A 16 mm ball screw, root about 13 mm, turns at up to 3,000 rpm inside a hollow piston rod with a 22 mm bore, and when the rod is in, about 480 mm of it stands free beyond the nut. Its far end must be steadied while the rod slides past at 250 mm/s, with only the grease that is there. The tip offers a Ø10 journal 12.2 mm long, closed by a Ø15 washer on an M5 screw; 240 cylinders are built a year, each with one screw.

As a free cantilever the screw would whirl at about 0.56 × (0.013 / 4) × 5,170 / 0.48² = 41 Hz, or 2,450 rpm, so it can't reach 3,000 rpm unsupported. A bush on its tip limits the swing.

The outside is Ø21.6, which leaves 0.2 mm all round in the rod: close enough to catch the screw, loose enough to slide. The bore is 10.1 mm and the length 12 mm, 0.2 mm less than the journal. The washer therefore tightens on steel and the bush stays free. It can stand still in the rod while the journal turns in it at 1.6 m/s, instead of rubbing at its larger outside.

Acetal slides well on steel with little grease and doesn't score the rod's bore. It is turned from bar, with 0.5 mm chamfers to lead it into the rod.

CAD program (OpenSCAD, mm):

```openscad
// Tip guide.

$fn = 96;

LEAD_IN = 0.5;
TIP_D = 10;
TIP_L = 12;
TIP_GUIDE_D = 21.6;

module ring(bore, outside, length, edge) {
    rotate_extrude()
        polygon([
            [bore / 2 + edge, 0],
            [outside / 2 - edge, 0],
            [outside / 2, edge],
            [outside / 2, length - edge],
            [outside / 2 - edge, length],
            [bore / 2 + edge, length],
            [bore / 2, length - edge],
            [bore / 2, edge]
        ]);
}

ring(TIP_D + 0.1, TIP_GUIDE_D, TIP_L, LEAD_IN);  // bore, outside, length, edge
```
